- Gives a spring-applied parking brake its standing friction face.
- Datum: the face toward the motor, and the motor's axis.
- Motor's end shield, cast aluminium: backs the plate, apart from a few small holes; its pilot is 31.8 mm across and 2.5 mm high.
- Friction disc: rubs on the other face between 38 and 51 mm diameter, pressed with 151 N, with 1.2 N m on this face.
- Magnet housing: its rim, 62 to 66 mm across, rests on the same face.
- At radius 28 mm, three M3 screws pass at 60, 180 and 300° to hold the brake on the motor.
- Three more M3 come from the motor side at 30, 150 and 270° and hold the loose brake together. Their heads, 6.7 mm across, must not touch the shield.
- Some damp gets in.
- 20,000 needed yearly.

The disc needs a flat, hard-wearing face, and aluminium would score. A flat steel ring does it, and stamping makes one cheaply at this volume: DC01 sheet, zinc plated against damp.

The shield backs nearly the whole plate, so 151 N hardly bends it. The screw heads set the thickness. The countersink for an M3 head is 1.7 mm deep, and 3 mm sheet leaves 1.3 mm under it. The three countersinks are 6.8 mm across and are cut after blanking, on the motor side only.

The outside is 66 mm, flush with the magnet housing. The 32 mm bore centres the plate, and with it the brake, on the shield's pilot with 0.1 mm of play all round.

All six holes are 3.4 mm. Their inner edges lie at radius 26.3 mm, 0.8 mm outside the rubbed ring, so the disc never runs over an edge.

CAD program (FreeCAD, mm):

```python
"""Fixed plate."""

import FreeCAD as App
import Part
from FreeCAD import Vector
from math import cos, radians, sin

PLATE = 3
BRAKE_D = 66
BRAKE_PILOT_D = 32
BRAKE_HOLE_R, BRAKE_SCREW_ANGLES, GUIDE_ANGLES = 28, (60, 180, 300), (30, 150, 270)


def polar(r, angle):
    return Vector(r * cos(radians(angle)), r * sin(radians(angle)), 0)


def ring_of(r, angles):
    return [polar(r, a) for a in angles]


plate = Part.makeCylinder(BRAKE_D / 2, PLATE)
plate = plate.cut(Part.makeCylinder(BRAKE_PILOT_D / 2, PLATE))
for p in ring_of(BRAKE_HOLE_R, BRAKE_SCREW_ANGLES + GUIDE_ANGLES):
    plate = plate.cut(Part.makeCylinder(1.7, PLATE, p))
for p in ring_of(BRAKE_HOLE_R, GUIDE_ANGLES):
    plate = plate.cut(Part.makeCone(3.4, 1.5, 1.9, p))  # ISO 10642 M3

result = plate
Part.show(result)
```
